Inside a round-bottomed aluminium 6061 tub of 120.5 mm inner radius, a battery tray and an electronics box need six firm feet. Taking the hull axis as datum, each foot meets the underside of a flat tab 65.5 mm below it, and an upright M4 screw 72 mm to the side. The screws reach 7.4 to 9 mm below the tab and are tightened to 1.5 N m, about 1.9 kN of pull. The tab is 20 mm long and ends 80 mm from the axis; the tray's side wall stands at 62.4 mm. Tray and box weigh 6 kg together. The tub must stay watertight at 10 bar. Twelve are needed a year.

No hole may go through the tub, so the foot is a solid block welded to its inside, in the same 6061. A laser cuts it from 12.7 mm plate, and the cut itself gives the curved foot: radius 120.42, which drops into the tub with 0.05 mm to spare.

The block runs from 65 to 81 mm off the axis. That clears the tray's wall by 2.6 mm and backs the tab to its end. The M4 hole is blind, with 11 mm of thread in a 14 mm drilling, so the longest screw can't bottom and about 16 mm of metal remains under the drill's point.

At 7.4 mm of engagement, 1.9 kN shears roughly 46 mm² of thread at 41 MPa, which even heat-softened 6061 bears. Drilling and tapping wait until the block is welded in, so the six holes match the tray and not the welder's accuracy.

CAD program (build123d, mm):

```python
"""Tray boss. Lies flat, the mouth of its hole at the origin."""

from build123d import *

R = 130
TUB_T = 9.53
TUB_R = R - TUB_T
SHEET_T = 1.52
PACK_TOP = -68
PAD_FITTED = 4
DECK_Z = PACK_TOP + PAD_FITTED  # top of the tray's tabs, from the hull axis
TAB_SCREW_Y = 72
BOSS_Y0, BOSS_Y1, BOSS_T = 65, 81, 12.7
TAP_DRILL = {2.5: 2.05, 3: 2.5, 4: 3.3, 5: 4.2, 6: 5, 8: 6.8}


def facing(at, way):
    """A place whose z points along way."""
    return Location(Plane(origin=at, z_dir=way))


def turned(*points):
    """A body of revolution about z, from its (radius, z) outline."""
    with BuildPart() as body:
        with BuildSketch(Plane.XZ):
            with BuildLine():
                Polyline(*points, close=True)
            make_face()
        revolve(axis=Axis.Z)
    return body.part


def tapped(d, thread, drilled, point=True):
    """A blind tapped hole from z = 0 down."""
    core = TAP_DRILL[d] / 2
    return turned((0, 1), (d / 2, 1), (d / 2, -thread), (core, -thread), (core, -drilled), (0, -drilled - 0.6 * core * point))


BOSS_TOP, BOSS_TAP, BOSS_DRILL = DECK_Z - SHEET_T, 11, 14

with BuildPart() as boss:
    with BuildSketch():
        with Locations((BOSS_Y0 - TAB_SCREW_Y, 0)):
            Rectangle(BOSS_Y1 - BOSS_Y0, R, align=(Align.MIN, Align.MAX))
        with Locations((-TAB_SCREW_Y, -BOSS_TOP)):
            Circle(TUB_R - 0.05, mode=Mode.INTERSECT)
    extrude(amount=BOSS_T / 2, both=True)
    with Locations(facing((0, 0, 0), (0, 1, 0))):
        add(tapped(4, BOSS_TAP, BOSS_DRILL), mode=Mode.SUBTRACT)

result = boss.part
```
